A motor-driven glass window slides up the sloping front of a biosafety cabinet. One of these parts guides each of its side edges.

- Glass: 6.4 mm thick and 1,052 mm wide. Its rear face runs 14 mm in front of the casing, and it must not touch metal.
- Space: 23 mm between casing and cover strip. Sideways, from 516 to 548 mm off the cabinet's centreline.
- Length: from the casing's lower edge to rubber stops 1,201 mm up.
- Screws: M4, 535 mm off the centreline, at 48, 800 and 1,150 mm up. They pass through metal spacers 8 mm outside and 23 mm long, which take the clamping force.
- Load: light side forces only; belts carry the window.
- The same part must fit left and right.
- Room at 10 to 35 °C, wiped with 70% ethanol.
- Yearly quantity: 2,000.

Long, constant in section and lightly loaded: that describes a plastic profile. I use hollow PVC, sawn to 1,198 mm and drilled. It keeps the glass off metal, and the length stops 3 mm short of the rubber stops.

The section is 31 x 23 mm and fills the depth under the cover strip. Its slot is 7.1 mm wide, giving the glass 0.2 mm of play behind and 0.5 mm in front. It is 11.5 mm deep: the glass enters by 10 mm and keeps 1.5 mm at the bottom.

Two hollows leave walls of 2.1 to 2.5 mm. Even walls cool evenly when the profile is extruded, and save material. They could not take a tightened screw, so 8.2 mm holes let the spacers pass right through.

Turned end for end, the profile serves the other side, but the screw positions are not symmetrical. Four holes, 201 and 551 mm either side of mid-length, cover both cases; one stays unused.

The model, in build123d:

```python
"""Sash guide, as it stands on the right.

x runs outward from 516 mm off the cabinet's centreline, y up the slope from
mid-length (599 mm above the casing's lower edge), z forward from the casing.
"""

from build123d import *

SIDES = (-1, 1)
WIDTH = 1100
HALF = WIDTH / 2
PANE_Z = 14
PLY = 3
INTERLAYER = 0.4
PANE_T = 2 * PLY + INTERLAYER
JAMB_W, GUIDE_W, GUIDE_H, GUIDE_WALL, GUIDE_SLOT, GUIDE_PLAY, GUIDE_L = 34, 31, 23, 2.5, 11.5, 0.5, 1198
JAMB_X = HALF - JAMB_W
JAMB_SCREW_X, JAMB_SCREW_Y, JAMB_SPACER = 535, (48, 800, GUIDE_L - 48), (5, 8)
GUIDE_OUTLINE = [(0, 0), (GUIDE_W, 0), (GUIDE_W, GUIDE_H), (0, GUIDE_H), (0, PANE_Z + PANE_T + GUIDE_PLAY),
                 (GUIDE_SLOT, PANE_Z + PANE_T + GUIDE_PLAY), (GUIDE_SLOT, PANE_Z - 0.2), (0, PANE_Z - 0.2)]
GUIDE_HOLLOWS = [[(x0, GUIDE_WALL), (x1, GUIDE_WALL), (x1, z), (x0, z)] for x0, x1, z in
                 ((GUIDE_WALL, GUIDE_SLOT, PANE_Z - GUIDE_WALL), (GUIDE_SLOT + GUIDE_WALL, GUIDE_W - GUIDE_WALL, GUIDE_H - GUIDE_WALL))]
GUIDE_HOLES = [(JAMB_SCREW_X - JAMB_X, side * (y - GUIDE_L / 2), GUIDE_H) for side in SIDES for y in JAMB_SCREW_Y[:2]]
GUIDE_BORE = JAMB_SPACER[1] + 0.2

with BuildPart() as part:
    with BuildSketch(Plane.XZ):
        Polygon(*GUIDE_OUTLINE, align=None)
        for hollow in GUIDE_HOLLOWS:
            Polygon(*hollow, align=None, mode=Mode.SUBTRACT)
    extrude(amount=GUIDE_L / 2, both=True)
    with Locations(*GUIDE_HOLES):
        Hole(GUIDE_BORE / 2)

result = part.part
```
